- Three of these bars form the deck of a lift carriage that raises a stack of card sheets on a pallet 1,420 mm long.
- Datum: the bar's front end, y = 0. It lies across two steel beams, each 80 mm wide, centred at y = 310 and y = 1,130. The pallet stands 80 mm above the beams' tops.
- The bars lie at the carriage's middle and 470 mm to either side.
- The stack weighs 650 kg and is pushed on from the front. For a moment half of it rests on one bar's tip.
- At the bottom of the travel the two outer bars land on rubber buffers at y = 710, with 4.1 kN each.
- A stop plate closes the rear end of each outer bar.
- 36 a year, for a dry hall.

A straight box section does this job with two saw cuts. I take S235, 60 x 80 x 6 mm, standing on its 60 mm side, 1,420 mm long, so the pallet is carried from end to end. It is welded to the beams and painted with the carriage.

The worst moment comes during loading. Half the stack, 3.2 kN, stands on the tip, 270 mm in front of the first beam's edge: 0.86 kN m. With a section modulus of about 29,100 mm³ that is 30 MPa. Landing on the buffer gives nearly the same, 0.84 kN m between the beams.

The bar has no holes, so all three are alike and can be turned end for end. The closed section also gives the stop plates a full rim to be welded to.

CAD program (FreeCAD, mm):

```python
"""Supply deck bar. It lies along X from its front end, so x here is the brief's y; its 80 mm stand along Z, with z = 0 at mid-height."""

import FreeCAD as App
import Part
from FreeCAD import Vector

PALLET = (1120, 1420, 130)  # the pallet's width, length and height
DECK_BAR = (60, 80, 6)


def rounded_bar(length, w, h, radius):
    """A solid bar along X, centred on the X axis, with its long edges rounded."""
    bar = Part.makeBox(length, w, h, Vector(0, -w / 2, -h / 2))
    long_edges = [e for e in bar.Edges if e.BoundBox.XLength > length / 2]
    return bar.makeFillet(radius, long_edges)


section = DECK_BAR
length = PALLET[1]

w, h, wall = section
outside = rounded_bar(length, w, h, 2 * wall)
inside = rounded_bar(length, w - 2 * wall, h - 2 * wall, wall)
tube = outside.cut(inside)

result = tube
Part.show(result)
```
